A transformer coil is wound on this tube, which then stays inside it and insulates it from the core.

- Datum: centre of the core limb, a square-cornered steel column of 90 × 120 mm (width × depth).
- The finished coil is lowered over the limb by crane. Packing 4 mm thick is then driven in at the front and rear, 25 mm either side of the centre line.
- Earthed yokes close the space above and below; they are 330 mm apart.
- The innermost winding is 294 mm high, centred, and lies directly on the tube. It is wound tight from flat wire and works at 120 V.
- Every millimetre of wall lengthens every turn of wire.
- The coil is varnished and baked, and its insulation is rated for 220 °C.
- 9,000 a year are needed.

The tube must resist winding tension, stand 220 °C and insulate, all in a thin wall. Glass cloth wound on a mandrel and bonded with a resin rated for 220 °C, which common epoxy isn't, does this if the tube is supported during winding, and the mandrel sets the bore directly.

The flat walls can't take the winding tension alone. With hinged ends and a modulus of 20 GPa, the longer ones, 122 mm between the corners, buckle at π² × 20,000 × (2³ / 12) / 122² = 9 N per millimetre of height. One layer of wire 3.5 mm thick, wound at only 10 MPa, presses with 35 N per millimetre. So a close-fitting mandrel must fill the bore while the coil is wound.

The bore is 93 × 128 mm. That leaves 1.5 mm at each flank of the limb, enough to lower the coil, and the 4 mm that the packing needs at front and rear. The wall is 2 mm. Corners have a 3 mm radius inside and 5 mm outside, so the cloth and the flat wire don't turn over a sharp edge.

Height is 326 mm. The tube stands 16 mm past the end turns, which lengthens the surface path from wire to core, and clears each yoke by 2 mm. It has no holes or flanges, so nothing interrupts the insulation.

The model, in CadQuery:

```python
"""Coil former. The origin is on the limb's axis at the winding's lower end, 147 mm below the limb's centre; z points up."""

import cadquery as cq

LIMB_W = 90
STACK = 120
WINDING_H = 294
FORMER_H = 326
FORMER_GAP = 1.5
FORMER_R = 3
FORMER_T = 2
WEDGE_T = 4


def grown(layer, build, duct=0):
    """Half width and half depth after a further layer; duct, which is 0 here, would add to the depth only."""
    return layer[0] + build, layer[1] + build + duct


FORMER_IN = (LIMB_W / 2 + FORMER_GAP, STACK / 2 + WEDGE_T)
COIL_FLAT = FORMER_IN[0] - FORMER_R
SECONDARY_IN = grown(FORMER_IN, FORMER_T)


def coil_outline(layer):
    """The outline of one layer of a coil."""
    return (
        cq.Sketch()
        .rect(2 * layer[0], 2 * layer[1])
        .vertices()
        .fillet(layer[0] - COIL_FLAT)
        .reset()
    )


inside = FORMER_IN
outside = SECONDARY_IN
height = FORMER_H

base = cq.Workplane("XY").workplane(offset=(WINDING_H - height) / 2)
bore = base.placeSketch(coil_outline(inside)).extrude(height)
tube = base.placeSketch(coil_outline(outside)).extrude(height).cut(bore)

result = tube
```
